A servo draws the latch pin of a bait boat's hopper. It needs a mount on the outside of the hopper's plastic wall. Datum: the pin's axis at the wall's outer face; x aft, y up, z out.

- The pin's guide passes through the wall at the datum on a 10 mm thread. A nut inside the hopper draws its 16 mm shoulder toward the wall.
- Servo: shaft pointing down at x 8, z 22.7. The body, 40.5 x 20.2 mm, is centred at x 18. The undersides of its tabs are at y 23.5, with four holes on 48 x 10 mm. It is fitted and removed from above.
- Its arm works at about y 10 and pushes outward with 30 N, or 125 N when stalled.
- The servo must not turn about the guide or shift against the pin.
- Damp air, 300 a year.

The servo has to keep its place relative to the pin, so I clamp the mount under the pin guide's own shoulder. It is an L of 2 mm aluminium 5052-H32, laser-cut with one bend: a leg against the wall and a shelf above the pin. Both are 62 mm wide.

The leg has a 10.3 mm hole for the guide. A single round clamp could turn, so an M3 screw holds the leg 42 mm further aft.

The shelf's top is at y 23.5, where the servo's tabs rest. The body drops through a cut-out of 41 x 21 mm, and four tapping screws go into 2.3 mm holes from above. The cut-out starts 8 mm beyond the bend, so bending does not distort it, and the shelf keeps a 5 mm rim outside.

At stall, 125 N act 12 mm below the shelf, which makes 1.5 N m. Beside the cut-out 21 mm of sheet remain, or 16.4 mm across two screw holes: 1,500 / 10.9 = 137 MPa, below this alloy's yield of about 190 MPa.

CAD program (FreeCAD, mm):

```python
"""Servo bracket. The axes are the brief's, but z = 0 is the wall's inner face, 2.6 mm inside the datum."""

import math
import FreeCAD as App
import Part
from FreeCAD import Vector

TRUNK_WALL = 2.6
BRACKET_T, BEND_R = 2, 2
GUIDE_THREAD = 10
GUIDE_SHOULDER = TRUNK_WALL + BRACKET_T
CROSS_PIN_AT = 27
CROSS_PIN_D = 3
SERVO_HOLES = (48, 10)
SERVO_CUTOUT = (41, 21)
SERVO_SHAFT = 10
SERVO_TAB = 8.5
HORN_WIDTH = 4.4
HORN_REACH = 8
HORN_REST = 15
SERVO_OUT = CROSS_PIN_AT + HORN_REACH * math.tan(math.radians(HORN_REST)) - (CROSS_PIN_D + HORN_WIDTH) / 2 / math.cos(math.radians(HORN_REST))
SERVO_UP = 15
SHELF_UP = SERVO_UP + SERVO_TAB - BRACKET_T
SHELF_FROM, SHELF_TO, SHELF_OUT, SHELF_DOWN, SHELF_SCREW = -13, 49, 41, -10, 42
PILOT_D = 2.3
CLEAR_3 = 3.4
SIDES = (1, -1)


def grid(pitches, x=0, y=0):
    return [(x + a * pitches[0] / 2, y + b * pitches[1] / 2) for a in SIDES for b in SIDES]


SERVO_SCREWS = grid(SERVO_HOLES, SERVO_SHAFT)


def folded():
    """The section of a bent sheet."""
    bend_y, bend_z = SHELF_UP - BEND_R, GUIDE_SHOULDER + BEND_R

    def point(y, z):
        return Vector(SHELF_FROM, y, z)

    def bend(radius):
        d = radius * math.sqrt(0.5)
        return Part.Arc(point(bend_y, bend_z - radius), point(bend_y + d, bend_z - d), point(bend_y + radius, bend_z)).toShape()

    outer = [point(SHELF_DOWN, TRUNK_WALL), point(bend_y, TRUNK_WALL), point(SHELF_UP + BRACKET_T, bend_z), point(SHELF_UP + BRACKET_T, SHELF_OUT)]
    inner = [point(SHELF_DOWN, GUIDE_SHOULDER), point(bend_y, GUIDE_SHOULDER), point(SHELF_UP, bend_z), point(SHELF_UP, SHELF_OUT)]
    return Part.Face(Part.Wire([
        Part.makeLine(outer[0], outer[1]),
        bend(BEND_R + BRACKET_T),
        Part.makeLine(outer[2], outer[3]),
        Part.makeLine(outer[3], inner[3]),
        Part.makeLine(inner[3], inner[2]),
        bend(BEND_R),
        Part.makeLine(inner[1], inner[0]),
        Part.makeLine(inner[0], outer[0]),
    ]))


bracket = folded().extrude(Vector(SHELF_TO - SHELF_FROM, 0, 0))

cuts = [
    Part.makeCylinder((GUIDE_THREAD + 0.3) / 2, GUIDE_SHOULDER),
    Part.makeCylinder(CLEAR_3 / 2, GUIDE_SHOULDER, Vector(SHELF_SCREW, 0, 0)),
]

servo = Vector(HORN_REACH, SHELF_UP, SERVO_OUT)
width, height = SERVO_CUTOUT
cuts.append(Part.makeBox(width, BRACKET_T, height, servo + Vector(SERVO_SHAFT - width / 2, 0, -height / 2)))
for x, z in SERVO_SCREWS:
    cuts.append(Part.makeCylinder(PILOT_D / 2, BRACKET_T, servo + Vector(x, 0, z), Vector(0, 1, 0)))

result = bracket.cut(cuts)
Part.show(result)
```
